This skin closes the underside of a survey UAV's elevator, a hollow wedge 720 mm wide.

Positions are from the wedge's front edge and the middle of its span. The wedge is 52.5 mm deep fore and aft. Its outside tapers evenly from 13.4 mm thick in front to 1.3 mm at the trailing edge, the same above and below the middle plane. Inside are a 3 mm spar along the front edge and six 2 mm ribs, at −359, −240, −120, 140, 250 and 359 mm. The upper skin meets this one at the trailing edge.

A control horn 1.9 mm thick stands at +28 mm and comes out downward through the skin, from the front edge to 23.5 mm behind it. Air pressure averages 400 Pa at full deflection. The surface must stay light, because it hangs behind its hinges. It sees rain and sun. Quantity: 20 a year.

The wedge's faces are flat, so the skin needs no bending. It is a strip of 0.6 mm birch plywood, cut by laser and painted with the rest of the elevator.

Measured along the slope it is 52.8 mm deep, a little more than the wedge's 52.5 mm. Between spar and trailing edge 400 Pa over 50 mm bends it with 0.125 N mm per millimetre of width. On a 0.6 mm sheet that is about 2 MPa, so a heavier skin would only add weight behind the hinges.

The one feature is a slot for the horn, 2.1 mm wide and open at the front edge. It leaves 0.1 mm a side for glue and ends just behind the horn's root. Because it is open in front, the skin can go on after the horn is bonded to the spar. Glue round the slot then ties skin and horn together.

CAD program (FreeCAD, mm):

```python
"""Elevator lower skin."""

import math
import FreeCAD as App
import Part
from FreeCAD import Vector

LENGTH = 1920
SKIN = 0.6
GLUE = 0.1
TAIL_SPAN = 720
TAIL_THICK = 14
HINGE_GAP = 2.5
TRAILING = 1.3
ELEVATOR_Y, ELEVATOR_HORN_X = 1865, 28
HORN_T = 1.9
HORN_ROOT = 26


def slot(u0, u1, v0, v1):
    """A slot for a tab between these edges, with room for the glue."""
    return Part.makeBox(abs(u1 - u0) + 2 * GLUE, abs(v1 - v0) + 2 * GLUE, SKIN + 2,
                        Vector(min(u0, u1) - GLUE, min(v0, v1) - GLUE, -1))


lower = [(HINGE_GAP, 0.3 - TAIL_THICK / 2), (LENGTH - ELEVATOR_Y, -TRAILING / 2)]

skin = Part.makeBox(TAIL_SPAN, math.dist(*lower), SKIN, Vector(-TAIL_SPAN / 2, 0, 0))
result = skin.cut(slot(ELEVATOR_HORN_X - HORN_T / 2, ELEVATOR_HORN_X + HORN_T / 2, -1, HORN_ROOT - HINGE_GAP + 0.7))
Part.show(result)
```
